Inside a robot's wrist, a bevel gear turns an outer housing through this hub. The hub also clamps the bearing between them and gives the seal a surface to run on. Heights are from the bearing's outer face, toward the housing.

- Bearing: 100 mm bore, 8 wide; its inner ring is 107.5 mm outside. The gear fills the bore up to -2.5 and has ten M3 threads on a 93 mm circle.
- A fixed ring surrounds the hub: 111 mm bore from 0 to 2, then the seal lip from 3.4 to 7, for a 115 mm track.
- Housing: a 115.1 mm recess from 7.5 to 9, seven M4 screws on a 107 mm circle at 0, ±36, ±72 and ±150°, and two 4 mm pins at ±115°.
- A gear with a 75 mm collar passes through the middle.
- Peak torque 95 N m.
- Needed: 400 a year.

The hub is a stepped ring, turned from C45 tube, because the seal's track must be hardened and ground.

A spigot of 99.96 mm reaches 2.3 mm into the bearing and stops 0.2 mm short of the gear. The screws therefore pull the gear and the hub's shoulder together on the bearing's inner ring, not on each other. The shoulder is 106 mm across: it bears on the inner ring alone, and passes the fixed ring's 111 mm bore.

Beyond it the rim widens to 114.96 mm. It carries the seal, and its last 1.5 mm centres the housing.

Ten M3 screws hold by friction on the inner ring's faces, at a mean radius of 51.5 mm: 10 × 2.25 kN × 0.15 × 51.5 mm = 174 N m, enough for the 95 N m peak. Their heads are sunk 3.5 mm, under the housing. The M4 threads are 6.1 mm deep, nearly all that the 6.5 mm rim offers. Their drill runs 7.5 mm deep and that of the pins 7 mm, so both break out under the rim, on the grease side of the seal: the M4 screws must be set in locking sealant, and the housing on liquid gasket. The 81 mm bore clears the inner gear by 3 mm.

CAD program (FreeCAD, mm):

```python
"""J5 hub. z runs toward the housing; the bearing's outer face is at z = 62."""

import math
import FreeCAD as App
import Part
from FreeCAD import Vector

RING_5 = (138, 62, 69)
HAND_CIRCLE, HAND_SCREWS = 107, (-72, -36, 0, 36, 72)
HAND_INNER_SCREWS = (-150, 150)
HAND_PINS = (-115, 115)
HAND_PIN = (4, 10)
BEARING_BORE = 100  # slim crossed roller bearing 100 x 116 x 8
SPIGOT = 2.5  # from the bearing's outer face down to the gear
HUB_FACE = RING_5[1] - SPIGOT
RING_RELIEF = 0.2  # the spigot clears the gear, so that the screws squeeze the bearing
HUB_START = HUB_FACE + RING_RELIEF
HUB_D, HUB_END = 115, 71
PLAY = 0.04
LEAD_IN = 0.5
DRILL_POINT = 140


def polar(radius, angle):
    return radius * math.cos(math.radians(angle)), radius * math.sin(math.radians(angle))


def bolt_circle(d, angles, z):
    return [Vector(*polar(d / 2, angle), z) for angle in angles]


def turned(points):
    """A closed run of (radius, z), revolved about Z."""
    points = [Vector(r, 0, z) for r, z in points]
    face = Part.Face(Part.makePolygon(points + points[:1]))
    return face.revolve(Vector(0, 0, 0), Vector(0, 0, 1), 360)


def point(d):
    """The length of the drill's point."""
    return d / 2 / math.tan(math.radians(DRILL_POINT / 2))


def counterbored(d, depth, head, sunk):
    return turned([(0, 0.5), (head / 2, 0.5), (head / 2, -sunk), (d / 2, -sunk), (d / 2, -depth - 0.5), (0, -depth - 0.5)])


def tapped(size, pitch, depth):
    d = round(size - pitch + 0.01, 1)
    end = depth + 2 * pitch
    return turned([(0, 0.5), (size / 2, 0.5), (size / 2, -depth), (d / 2, -depth), (d / 2, -end), (0, -end - point(d))])


def blind(d, depth):
    return turned([(0, 0.5), (d / 2, 0.5), (d / 2, -depth), (0, -depth - point(d))])


def hub_profile():
    """The half section, with a lead-in on every square outer corner."""
    bore = 81 / 2
    spigot = (BEARING_BORE - PLAY) / 2
    shoulder = 106 / 2
    rim = (HUB_D - PLAY) / 2
    face = RING_5[1]
    step = face + 2.5
    small = 0.3  # the spigot is too short for a full lead-in
    return [
        (bore + LEAD_IN, HUB_START),
        (spigot - small, HUB_START),
        (spigot, HUB_START + small),
        (spigot, face),
        (shoulder - LEAD_IN, face),
        (shoulder, face + LEAD_IN),
        (shoulder, step),
        (rim - LEAD_IN, step),
        (rim, step + LEAD_IN),
        (rim, HUB_END - LEAD_IN),
        (rim - LEAD_IN, HUB_END),
        (bore + LEAD_IN, HUB_END),
        (bore, HUB_END - LEAD_IN),
        (bore, HUB_START + LEAD_IN),
    ]


def hub_holes():
    """The holes as solids to take away."""
    holes = [
        # bevel screws, M3
        (counterbored(3.4, HUB_END - HUB_START, 6, 3.5), bolt_circle(93, [18 + 36 * k for k in range(10)], HUB_END)),
        # hand screws, M4
        (tapped(4, 0.7, 6.1), bolt_circle(HAND_CIRCLE, HAND_SCREWS + HAND_INNER_SCREWS, HUB_END)),
        # spring pins
        (blind(HAND_PIN[0], 7), bolt_circle(HAND_CIRCLE, HAND_PINS, HUB_END)),
    ]
    return [cutter.translated(place) for cutter, places in holes for place in places]


result = turned(hub_profile()).cut(hub_holes())
Part.show(result)
```
